- Joins the right middle thruster of an underwater vehicle to the side of its pressure hull.
- Datum: on the hull's side rail at its first screw; x outboard, y aft, z up.
- Rail: flat, 9 mm high, with M3 threads at y 0, 7 and 14. They are reached from the side only, after the outer shells are on.
- Thruster foot: flat face looking forward, turned 18° outboard, bearing on this part. Its middle screw is at x 13.3, y -11.5, z 25.3. Two more M3 screws lie 7 mm either side, in a row that rises inboard at 55°. They enter from behind.
- Outer shells: foot and bracket enter from the side through an opening that reaches from 5.7 mm before the foot's face to 33.3 mm behind it. It is 15.2 mm high, z -7.6 to 7.6; from 20 mm behind the face forward it rises to z 60.
- Thrust: 30 N either way, square to the foot, on a line that passes x 65, z 62.
- Fresh and sea water.
- 1,000 a year.

The foot and the rail meet at 72°, so one bend of 108° in a 5 mm sheet joins them. A plate stands before the foot and rises to its slanted row of screws. A tab 14 mm high runs aft along the rail under three M3 screws, all driven from the side. Thruster and bracket can therefore be joined on the bench and slid in together.

The tab is weakest at its first screw hole. Thrust bends it flat there with about 1,770 N mm, which gives 40 MPa in the 10.6 x 5 mm that remain. The same thrust, acting 62 mm above the rail, adds 11 MPa edgewise. 5052-H32 yields near 190 MPa, which leaves room for knocks.

Five millimetres also gives the foot's screws full threads without loose nuts.

The blank is laser-cut and bent on a 7.5 mm inside radius. Holes are made in a jig afterwards, so the screws' places don't depend on the bend. The thruster's angle does, since its foot lies flat on the plate. The usual tolerance of 1° changes the forward thrust by 0.6% and moves the duct's middle by 0.9 mm, which will do. It is hard anodised.

CAD program (FreeCAD, mm):

```python
"""Right bracket.

Origin on the plate's bearing face, below the foot's middle screw and level with the rail's screws;
x outboard along the plate, y up, z forward through it. The datum on the rail lies at (-9.1, 0, -15.0).
The constants are in the vehicle's frame, where that datum is (61, 224, 0); only DUCT_CROWN and the foot's
screws are in the thruster's, with its origin at MID_AT, x toward the foot and z aft along the duct.
"""

import math
import FreeCAD as App
import Part
from FreeCAD import Vector

X, Z = Vector(1, 0, 0), Vector(0, 0, 1)
CLEAR = {3: 3.4}  # ISO 273 medium
MID_AT, MID_TOE, MID_CLOCK = (126, 223, 62), 18, 35
DUCT_CROWN = 6
FOOT_SCREW_R = 64
FOOT_PITCH = 7
FOOT_SCREWS = [(FOOT_SCREW_R, k * FOOT_PITCH) for k in (-1, 0, 1)]
SIDE_R = 61
FRAME_T = 5
ARM_BEND_R, ARM_TAB_W, ARM_SCREW_Y, ARM_END = 7.5, 14, (224, 231, 238), 242.5  # the middle thrusters' brackets


def drill(at, along, d, depth):
    return Part.makeCylinder(d / 2, depth + 2, at - along * 2, along)


def spot(place, x=0, y=0, z=0):
    return place.multVec(Vector(x, y, z))


def way(place, x=0, y=0, z=1):
    return place.Rotation.multVec(Vector(x, y, z))


MID = App.Placement(Vector(*MID_AT),
                    App.Rotation(Z, MID_TOE) * App.Rotation(X, -90) * App.Rotation(Z, 180 - MID_CLOCK))


def mid_frame():
    """Level with the rail's screws, below the middle screw in the bearing face of a thruster's foot: x to the right, y along the duct."""
    at = spot(MID, FOOT_SCREW_R, 0, DUCT_CROWN)
    return App.Placement(Vector(at.x, at.y, 0), App.Rotation(Z, MID_TOE))


ARM = mid_frame() * App.Placement(Vector(), App.Rotation(X, 90))


def arm_blank():
    """A middle thruster's bracket: a plate before its foot, and a tab bent aft onto the hull's side rail."""
    toe, half = math.radians(MID_TOE), ARM_TAB_W / 2
    bend = (SIDE_R + FRAME_T + ARM_BEND_R * (1 + math.sin(toe)) - ARM.Base.x) / math.cos(toe)
    outline = [Vector(x, y, 0) for x, y in ((bend, -half), (18, -half), (18, 24), (4.5, 43), (-11.5, 32), (bend, 13))]
    plate = Part.Face(Part.makePolygon(outline + outline[:1])).extrude(Vector(0, 0, FRAME_T))
    plate = plate.makeFillet(3, [e for e in plate.Edges
                                 if e.BoundBox.ZLength > 1 and abs(e.CenterOfMass.x - bend) > 0.1])

    axis_at, axis_dir, angle = Vector(bend, 0, -ARM_BEND_R), Vector(0, -1, 0), 90 + MID_TOE
    edge = [Vector(bend, -half, 0), Vector(bend, half, 0), Vector(bend, half, FRAME_T), Vector(bend, -half, FRAME_T)]
    elbow = Part.Face(Part.makePolygon(edge + edge[:1])).revolve(axis_at, axis_dir, angle)

    # the tab is drawn flat, then turned about the bend's axis
    length = ARM_END - spot(ARM, bend, 0, -ARM_BEND_R).y
    tab = Part.makeBox(length, ARM_TAB_W, FRAME_T, Vector(bend - length, -half, 0))
    tab = tab.makeFillet(3, [e for e in tab.Edges
                             if e.BoundBox.ZLength > 1 and e.CenterOfMass.x < bend - length + 0.1])
    tab.rotate(axis_at, axis_dir, angle)
    return plate.fuse([elbow, tab]).removeSplitter()


def arm_holes():
    foot, rail = ARM.inverse() * MID, ARM.inverse()
    return [*(drill(spot(foot, x, y, DUCT_CROWN - FRAME_T), way(foot), 3, FRAME_T + 1.5) for x, y in FOOT_SCREWS),
            *(drill(spot(rail, SIDE_R, y), way(rail, 1, 0, 0), CLEAR[3], FRAME_T + 2) for y in ARM_SCREW_Y)]


bracket = arm_blank().cut(arm_holes())

result = bracket
Part.show(result)
```
